In the socket of a coolant coupling a fixed stem plugs the middle of the passage and pushes the other half's valve open. Distances are from its front face.

- A valve sleeve, sprung forwards, surrounds it: 9 mm throat, then a seat at 35° to the axis from 3.73, narrowing to 8.4 mm. It must stop on the stem with both faces flush.
- An O-ring, 6.2 × 1.5, seals the throat. It must go on sealing until the sleeve has moved back at least 2 mm.
- The sleeve travels 13 mm; at least 40 mm² must stay open inside its 8.4 mm way.
- The support's hub, 5 mm across, has its front at 28.6. It is tapped M3 × 0.5 for 3.8 mm, and open space follows to 35.8.
- Pull: 232 N at 10.3 bar. Push on joining, loop at 3 bar: up to 45 N.
- Wet with 25% glycol, 0 to 70 °C.
- 20,000 a year.

A slim pin in coolant, loaded mostly in tension, suits stainless 304, turned from cold-drawn bar and passivated.

The head is 8.9 mm, with 0.1 mm of play in the throat. Its seal groove has a 6.4 mm root, which gives 13% squeeze, and is centred 2.3 mm behind the face, so the valve stays shut that long. A 35° cone behind the head matches the sleeve's seat.

The shank is 3 mm thick and leaves 48 mm² in the 8.4 mm way. It is finished in short lengths while the full bar still stands behind it, because so thin a pin would bend under the tool.

At the rear it widens to a 5 mm boss that seats on the hub. The M3 foot has a 2.3 mm relief, the weakest section: 232 / 4.15 = 56 MPa from the pull. Tightening to 0.4 N m loads it more: about 160 MPa of tension, and 84 MPa of twist from the half of the torque that passes the thread and reaches the boss, together √(160² + 3 × 84²) = 216 MPa. Soft 304 may yield at 205 MPa, so the bar must be cold drawn, with a yield strength of at least 350 MPa, and that torque must not be exceeded. A sawn slot, 0.5 mm wide, lets a screwdriver turn it from the rear.

The part in OpenSCAD (millimetres):

```openscad
// Stem.

$fn = 96;

PLAY = 0.1;  // comes off each sliding shaft; with its limits the fit has 0.1 to 0.17
EDGE = 0.3;  // chamfer at the end of the foot
FACE_BREAK = 0.1;  // chamfer between a valve face and its throat
GLAND_W = 2;
GLAND_H = 1.3;
TAIL_L = 5.6;
FACE_D = 9;  // throat of the plug and of the valve sleeve
HEAD_D = FACE_D - PLAY;
HEAD_GLAND_D = FACE_D - 2 * GLAND_H;
SOCKET_L = 48;
VALVE_AT = 18.5;  // depth of the stem's front face behind the front of the socket body
SUPPORT_FLANGE_L = 0.7;
HUB_D = 5;
HUB_L = 4.5;
SPIGOT_L = 2;
SUPPORT_L = HUB_L + SPIGOT_L + SUPPORT_FLANGE_L;
SPRING_SEAT_AT = SOCKET_L + TAIL_L - SPIGOT_L;
SUPPORT_AT = SPRING_SEAT_AT - HUB_L;
HEAD_L = 3.8;
HEAD_CONE = 35;
STEM_GLAND_AT = 1.3;
SHANK_D = 3;
BOSS_D = HUB_D;
BOSS_L = 1;
BOSS_TAPER_L = 2.5;
FOOT_D = 3;
FOOT_NECK_D = 2.3;
FOOT_NECK_L = 1.1;
SLOT_W = 0.5;  // for a screwdriver, 0.4 N m
SLOT_H = 0.7;
FOOT_AT = SUPPORT_AT - VALVE_AT;
STEM_L = FOOT_AT + SUPPORT_L;
eps = 0.01;

// Length of a cone between two diameters, at an angle to the axis.
function rise(d1, d2, angle) = abs(d2 - d1) / 2 / tan(angle);

// Diameter and depth of each corner.
STEM_OUTSIDE = [
    [HEAD_D - 2 * FACE_BREAK, 0],
    [HEAD_D, FACE_BREAK],
    [HEAD_D, HEAD_L],
    [SHANK_D, HEAD_L + rise(SHANK_D, HEAD_D, HEAD_CONE)],
    [SHANK_D, FOOT_AT - BOSS_L - BOSS_TAPER_L],
    [BOSS_D, FOOT_AT - BOSS_L],
    [BOSS_D, FOOT_AT],
    [FOOT_D, FOOT_AT],
    [FOOT_D, STEM_L - EDGE],
    [FOOT_D - 2 * EDGE, STEM_L]
];

// The half section between a contour and the axis.
module section(contour) {
    corners = concat(
        [[0, contour[0][1]]],
        contour,
        [[0, contour[len(contour) - 1][1]]]
    );
    polygon([for (c = corners) [c[0] / 2, -c[1]]]);
}

// The section of a square groove, open to the outside.
module groove(root_d, open_d, at, width) {
    translate([root_d / 2, -at])
        mirror([0, 1])
            square([(open_d - root_d) / 2 + eps, width]);
}

module stem() {
    difference() {
        rotate_extrude()
            difference() {
                section(STEM_OUTSIDE);
                groove(HEAD_GLAND_D, HEAD_D, STEM_GLAND_AT, GLAND_W);
                groove(FOOT_NECK_D, FOOT_D, FOOT_AT, FOOT_NECK_L);
            }
        translate([0, 0, -STEM_L])
            cube([SLOT_W, 2 * FOOT_D, 2 * SLOT_H], center = true);
    }
}

stem();
```
